A spraying drone lands on two straight skids. Each skid's end needs a soft shoe that takes the first shock and keeps the metal off stones.

- The skid is a smooth, coated tube, 18 mm in diameter, horizontal, with an open end.
- A leg joins the skid from above, 167 mm from its end, so the last 155 mm are free.
- The tube must be held at least 5 mm off flat ground.
- Full load in a hard landing is 216 N on each shoe.
- It must stay on in wet grass and while sliding, yet a user can replace it by hand.
- Mud, sun, water and farm chemicals.
- 1,200 a year, four to each machine.

A foam sleeve pushed over the tube cushions and protects in one piece. Its bore is 16 mm on an 18 mm tube. That stretch holds it without glue or clips, and a worn one can be pulled off.

The outside is 34 mm, which leaves 8 mm of foam under the tube, over the 5 mm asked. The length is 120 mm, well clear of the leg. It spreads the 216 N over about 100 mm of full section. How far the foam sinks at that load depends on its grade, which a drop test must settle.

The outer end is bevelled over 4 mm and the inner end tapers over 14 mm.

I have it foamed to shape in a mould that opens along its length, with a core for the bore. That gives both tapers and a closed skin, which soaks up less water than a cut face.

The part in CadQuery (millimetres):

```python
"""Skid sleeve."""

import cadquery as cq

FOAM_FIT = 2
GEAR_D = 18
FOAM_D = 34
FOAM_L = 120
FOAM_BORE = GEAR_D - FOAM_FIT

foam = (
    cq.Workplane("XY")
    .polyline([
        (0, FOAM_BORE / 2),
        (0, FOAM_D / 2 - 3),
        (4, FOAM_D / 2),
        (FOAM_L - 14, FOAM_D / 2),
        (FOAM_L, FOAM_D / 2 - 4),
        (FOAM_L, FOAM_BORE / 2),
    ])
    .close()
    .revolve(360, (0, 0, 0), (1, 0, 0))
)

result = foam
```
